- Covers the long side of a transport robot between its end covers. Left and right together make 1,000 a year, and only one set of tooling is paid for.
- Datum: robot's middle on the ground; x along the side, y outward, z up, in mm.
- Chassis: upright steel wall with its outer face at y 179; level flange on top at z 107.5, with M4 threads at y 165, x ±100 and ±212. Between x ±88 there is no flange: the wall ends at z 97.5, and a wheel housing rises behind it, out to y 176.
- End covers begin at x ±231.5.
- Bumpers, up to z 50, begin at x ±210 and move up to 5 toward the cover.
- A hood's wall stands on the cover at z 110, between y 179 and 181.5.
- Lower edge 25 above the ground; nothing beyond y 190.
- It is fitted from the side, and gets knocked by feet and carts.
- Visible, in the robot's grey.

One mould for both sides means that the cover must be the same end for end, so everything on it is symmetrical about x = 0. It is moulded in PC-ABS with its face outward, and painted.

The section is a 2.5 mm wall that leans in from y 187 at the foot to 184 at the top. A short lip stiffens the lower edge. At the top a ledge reaches over the steel flange, and the hood stands on it.

The ledge ends in four lugs with slots that open inward. The cover slides on from the side under loosened screws, and the hood then hides them.

Below z 53 the ends step back to x ±204. That leaves 6 mm to each bumper, for a movement of 5. Above the step, the cover meets the end covers at a narrow seam.

Five upright ribs stand 0.3 mm off the steel wall. A kick is passed to the steel before the plastic bends far.

The model, in build123d:

```python
"""Side cover."""

import functools
import math
from build123d import *

LENGTH = 722
WIDTH = 380
WALL, SEAM, ROOT_R = 2.5, 0.5, 1
DRAFT, SHUT_OFF = 0.6, 3  # degrees: of the mouldings' faces, and of the edges at which cavity and core meet
BAND_Z, WAIST_Z, TOP_Z = 25, 110, 154
BAND = ((BAND_Z, 360, 187, 74), (WAIST_Z, 342, 184, 58))
BUMPER = ((BAND_Z, LENGTH / 2, WIDTH / 2, 75), (50, 360.5, 189.5, 74.5))
LEDGE = (331, 176.5, 50)  # inner edge of the ledge that the hood stands on
BAND_EDGE_R = 2
SEAM_X = 231
BUMPER_X = 210
BUMPER_GAP = 3
BUMPER_END_GAP = 6
SHEET = 3
FLANGE_Z = WAIST_Z - WALL
TRAY_Y = 176
FIX_Y = 165
SIDE_FIX_X = (100, 212)
CLEAR = {2.2: 2.6, 2.9: 3.4, 3: 3.4, 3.5: 3.9, 4: 4.5, 5: 5.5, 6: 6.6, 8: 9}  # clearance holes
SIGNS = (1, -1)
SIDE_SCREWS = [(s * x, FIX_Y) for x in SIDE_FIX_X for s in SIGNS]


def level(z):
    return Plane.XY.offset(z)


def outline_at(rows, z, inset=0):
    """Half length, half width and corner radius of a cover at height z."""
    low, high = rows
    share = (z - low[0]) / (high[0] - low[0])
    return [a + (b - a) * share - inset for a, b in zip(low[1:], high[1:])]


def plan(z, half_length, half_width, radius):
    with BuildSketch(level(z)) as sketch:
        RectangleRounded(2 * half_length, 2 * half_width, radius)
    return sketch.sketch


@functools.cache
def hull(rows, z0, z1, inset=0, edge=0):
    """The solid inside a cover's outlines from z0 to z1, with its top edge rounded."""
    with BuildPart() as body:
        loft([plan(z, *outline_at(rows, z, inset)) for z in (z0, z1)], ruled=True)
        if edge:
            fillet(body.edges().group_by(Axis.Z)[-1], edge)
    return body.part


def polygon(plane, points):
    with BuildSketch(plane) as sketch:
        with BuildLine():
            Polyline(*points, close=True)
        make_face()
    return sketch.sketch


def mirrored(half):
    """A symmetric outline from its right half."""
    return [*half, *[(-u, v) for u, v in reversed(half)]]


def panels(plane, points, size, radius=0):
    with BuildSketch(plane) as sketch:
        with Locations(*points):
            RectangleRounded(*size, radius) if radius else Rectangle(*size)
    return sketch.sketch


COVER_FOOT_Z = BUMPER[1][0] + BUMPER_GAP
LUG_TIP, SIDE_LIP, RIB_Y = FIX_Y - 6, BAND[0][2] - 5, TRAY_Y + SHEET + 0.3


def drafted(z, from_y, y, way, angle=DRAFT):
    """A point of a face that has height z at from_y, and rises (way 1) or falls outward."""
    return y, z + way * (y - from_y) * math.tan(math.radians(angle))


def side_cover_ends():
    """The side cover seen from the side, with its steps for the bumpers."""
    half = [(BUMPER_X - BUMPER_END_GAP, -10), (BUMPER_X - BUMPER_END_GAP, COVER_FOOT_Z), (SEAM_X - SEAM, COVER_FOOT_Z), (SEAM_X - SEAM, TOP_Z)]
    with BuildPart() as ends:
        extrude(polygon(Plane((0, LUG_TIP, 0), x_dir=(-1, 0, 0), z_dir=(0, 1, 0)), mirrored(half)), 30, dir=(0, 1, 0), taper=DRAFT)
    return ends.part


def side_cover_section():
    low, high, seat = BAND[0][2], BAND[1][2], TRAY_Y - SHEET
    under_ledge = drafted(FLANGE_Z, seat, LEDGE[1], -1)
    with BuildSketch(Plane.YZ) as section:
        add(polygon(Plane.XY, [(SIDE_LIP, BAND_Z), drafted(BAND_Z, SIDE_LIP, low, 1), drafted(WAIST_Z, LEDGE[1], high, -1), (LEDGE[1], WAIST_Z),
                               drafted(WAIST_Z, LEDGE[1], LUG_TIP, 1), drafted(FLANGE_Z, seat, LUG_TIP, -1), under_ledge,
                               drafted(under_ledge[1], LEDGE[1], high - WALL, -1, SHUT_OFF), drafted(BAND_Z + WALL, SIDE_LIP, low - WALL, 1, SHUT_OFF), (SIDE_LIP, BAND_Z + WALL)]))
        fillet(section.vertices().filter_by(lambda v: abs(v.X - high) < 0.01), BAND_EDGE_R)
        fillet(section.vertices().filter_by(lambda v: WALL - 0.01 < high - v.X < WALL + 0.01 or abs(v.X - low + WALL) < 0.01), ROOT_R)
    return section.sketch


with BuildPart() as cover:
    extrude(side_cover_section(), SEAM_X, both=True)
    add(side_cover_ends(), mode=Mode.INTERSECT)
    # slotted lugs on the ledge, and ribs that end just short of the steel wall
    with BuildSketch(level(FLANGE_Z - 1)):
        with Locations((0, LEDGE[1])):
            Rectangle(LENGTH, 30, align=(Align.CENTER, Align.MAX))
        with Locations(*[(x, LEDGE[1]) for x, _ in SIDE_SCREWS]):
            Trapezoid(20, 20, 86, rotation=180, align=(Align.CENTER, Align.MIN), mode=Mode.SUBTRACT)
        with Locations(*SIDE_SCREWS):
            Circle(CLEAR[4] / 2)
        with Locations(*[(x, y - 5) for x, y in SIDE_SCREWS]):
            Trapezoid(CLEAR[4] + 0.7, 10, 88)
    extrude(amount=2 * WALL, mode=Mode.SUBTRACT)
    rib_plane = Plane((0, RIB_Y, 0), x_dir=(-1, 0, 0), z_dir=(0, 1, 0))
    ribs = extrude(panels(rib_plane, [(x, 68) for x in (-180, -90, 0, 90, 180)], (1.3, 62)), 8, taper=-1, mode=Mode.PRIVATE)
    add(ribs & hull(BAND, BAND_Z, WAIST_Z, WALL / 2))

result = cover.part
```
